A round service robot has a book bin in its body. Four corner members stand round the bin and carry shelves, an electronics deck and the top.

Requirements, with heights from the lower deck's surface:
- It stands on a 3 mm deck with a 6.6 mm hole, centred 176.5 mm sideways and 110 mm fore or aft of the body's axis.
- A 3 mm ring with a 6 mm hole lies on top, its underside at 640 mm.
- The bin's side wall lies against its inner face, 166.5 mm from the body's middle plane. Sheets 3 mm thick in all are screwed on there at heights of 73, 311 and 583 mm, through 6 mm holes, from the inner side.
- The body's skin has an inner radius of 243 mm.
- Load: 150 N downward, and 25 N fore and aft at 583 mm.
- 600 a year.

The inner face must be flat, and every joint is a screw, so this is a length of 20 mm square aluminium bar, sawn to 640 mm, then drilled and tapped in a jig. The bar needs no brackets, and its inner face lands on 166.5 mm.

The lower end has an M6 thread 16 mm deep, and the upper end an M5 thread 14 mm deep. Three M5 cross threads go right through at 73, 311 and 583 mm. An M5 x 12 screw passes 3 mm of sheet and holds in 9 mm of bar. The cross threads lie on the bar's middle line, so one piece serves all four corners, and because they run through, either threaded side may face the bin.

Without help from the bin's walls, 25 N x 583 mm gives 14.6 N m at the foot, or 11 MPa. The outer corner lies 222 mm from the body's axis, well inside the skin.

The model, in FreeCAD:

```python
"""Upright."""

import FreeCAD as App
import Part
from FreeCAD import Vector

DRUM_TOP = 977
DECK_Z = 331
DECK_T = 3
UPRIGHT = 20
SHELF_Z = (422, 660)
SHELF_SCREW = 15
TRAY_Z = 897
TRAY_SCREW = 20
TOP_RING_T = 3
DECK_TOP = DECK_Z + DECK_T
UPRIGHT_TOP = DRUM_TOP - TOP_RING_T
UP, DOWN = Vector(0, 0, 1), Vector(0, 0, -1)
PITCH = {3: 0.5, 4: 0.7, 5: 0.8, 6: 1, 8: 1.25}


def holes(shape, d, places, way, reach=20):
    """Through holes at those places."""
    for at in places:
        shape = shape.cut(Part.makeCylinder(d / 2, reach, at - way * (reach / 2), way))
    return shape


def blind_taps(shape, d, depth, places):
    """Metric threads, drilled three pitches deeper."""
    core, deep = round(d - PITCH[d] + 0.01, 1), depth + 3 * PITCH[d]
    for at, way in places:
        shape = shape.cut(Part.makeCylinder(d / 2, depth, at, way))
        shape = shape.cut(Part.makeCylinder(core / 2, deep, at, way))
        shape = shape.cut(Part.makeCone(core / 2, 0, 0.3 * core, at + way * deep, way))
    return shape


FRAME_SCREW_Z = [z - SHELF_SCREW for z in SHELF_Z] + [TRAY_Z + TRAY_SCREW]
UPRIGHT_L = UPRIGHT_TOP - DECK_TOP
UPRIGHT_TAPS = [(6, 16, [(Vector(0, 0, 0), UP)]), (5, 14, [(Vector(0, 0, UPRIGHT_L), DOWN)])]
UPRIGHT_CROSS = [Vector(UPRIGHT / 2, 0, z - DECK_TOP) for z in FRAME_SCREW_Z]

bar = Part.makeBox(UPRIGHT, UPRIGHT, UPRIGHT_L, Vector(-UPRIGHT / 2, -UPRIGHT / 2, 0))
for taps in UPRIGHT_TAPS:
    bar = blind_taps(bar, *taps)
bar = holes(bar, 5, UPRIGHT_CROSS, Vector(1, 0, 0), 3 * UPRIGHT)

result = bar.removeSplitter()
Part.show(result)
```
